Design the output shaft that carries and turns one drive wheel of a 225 kg cleaning robot. Measure from the outer face of the outer bearing; plus is toward the wheel.

- Bearings: two 6004 (20 × 42 × 12), at 0 to −12 and −18 to −30, with a spacer between them.
- Gear: 20 mm bore, 6 mm keyway, from −30.5 to −53. It must be held endwise. A 0.5 mm shim fills the gap between it and the inner bearing.
- The gear case's cover lies at −57.
- Shaft seal: a 25 mm lip seal from +3 to +10.
- Wheel hub: 20 mm bore, 6 mm keyway, 23 mm long from +12. It must come off for service.
- Torque: 56 N m peak, both ways.
- Wheel: 200 mm diameter, middle of tread at +6. It carries 1,100 N, and up to 660 N sideways when scrubbing round a turn.
- Grease inside, wet floor outside. 800 a year.

All the seats share one axis, so this is a turned part with two milled key seats. C45 is strong enough without hardening, though the seal's land needs it.

A collar between bearing and wheel does three jobs. Its inner face stops the outer bearing, its 25 mm land carries the seal lip, and its outer face locates the hub. A 20 degree lead-in lets the lip slide on without damage. Plain C45 has about 200 HB, and with grit from the wet floor the lip would wear a groove in it. So the land is induction-hardened to about 55 HRC and then ground. The hardening stops short of the collar's two faces, which keeps its edge away from the corners there.

Inward of the collar the shaft is 20 mm throughout. Bearings, spacer, shim and gear go on from that end, and a circlip groove keeps them there. Outside, an M8 thread takes an end bolt. The shaft stops 0.5 mm short of the hub's face, so the bolt clamps the hub and not the shaft.

The weakest section is the keyed seat at the hub. Sideways load and wheel load give 66 + 7 = 73 N m there, or about 115 MPa on 640 mm³, and about 135 MPa with the peak torque. This bending turns with the shaft, so fatigue decides, and the corners at both faces of the collar have radii: 0.4 mm at the hub, which its 0.5 mm chamfer clears, and 0.6 mm at the bearing, the most that a 6004 allows. With a notch factor of about 2.2, the 93 MPa on the full 20 mm section counts as 205 MPa, against some 225 MPa that plain C45 endures: enough, with little to spare. A sharp corner, with a factor of about 3, would make it 280 MPa. Each 6 mm key seat takes a 22 mm key.

The part in CadQuery (millimetres):

```python
"""Wheel shaft. Its inner end is z = 0, which is -56 in the brief, and z runs toward the wheel.
SHAFT_X and KEYS are measured from the middle of the robot."""

import cadquery as cq

PITCH = {3: 0.5, 4: 0.7, 5: 0.8, 6: 1, 8: 1.25}


def tap(body, at, d, length):
    """Blind tapped hole: the thread at its full diameter, and the core drill two and a half pitches deeper."""
    pitch = PITCH[d]
    top = cq.Workplane("XY", origin=at)
    thread = top.circle(d / 2).extrude(-length)
    core = top.circle(round(d - pitch + 0.01, 1) / 2).extrude(-(length + 2.5 * pitch))
    return body.cut(thread).cut(core)


def ring(r, z):
    """Selects the circular edges at height z that lie within radius r."""
    return cq.selectors.BoxSelector((-r, -r, z - 0.1), (r, r, z + 0.1), boundingbox=True)


SHAFT_X = 253
KEYS, KEY_L, SEAT_R = (267.3, 332.5), 22, 10.005  # the peak of 56 N m is 125 MPa on a key, steel on steel; the bearing seats are 20 k5
# Groove to DIN 471, a 20 degree lead-in for the seal, and radii against fatigue at both faces of the collar. The seal's land is induction-hardened and ground
SHAFT = [(0, 0), (9.5, 0), (SEAT_R, 0.5), (SEAT_R, 1.7), (9.5, 1.7), (9.5, 3), (SEAT_R, 3), (SEAT_R, 56), (11.6, 56), (12.5, 58.5), (12.5, 67), (12, 68), (10, 68), (10, 90), (9.5, 90.5), (0, 90.5)]
KEY_SEATS = [(KEYS[0] - SHAFT_X, KEY_L), (KEYS[1] - SHAFT_X + 3, KEY_L + 6)]  # middle and length; the second runs out at the end

shaft = (
    cq.Workplane("XZ")
    .polyline(SHAFT)
    .close()
    .revolve(360, (0, 0, 0), (0, 1, 0))
    .edges(ring(11, 56))
    .fillet(0.6)
    .edges(ring(11, 68))
    .fillet(0.4)
)

for middle, length in KEY_SEATS:
    shaft = shaft.cut(cq.Workplane("YZ", origin=(6.5, 0, middle)).slot2D(length, 6, 90).extrude(5))

shaft = tap(shaft, (0, 0, SHAFT[-1][1]), 8, 17)

result = shaft
```
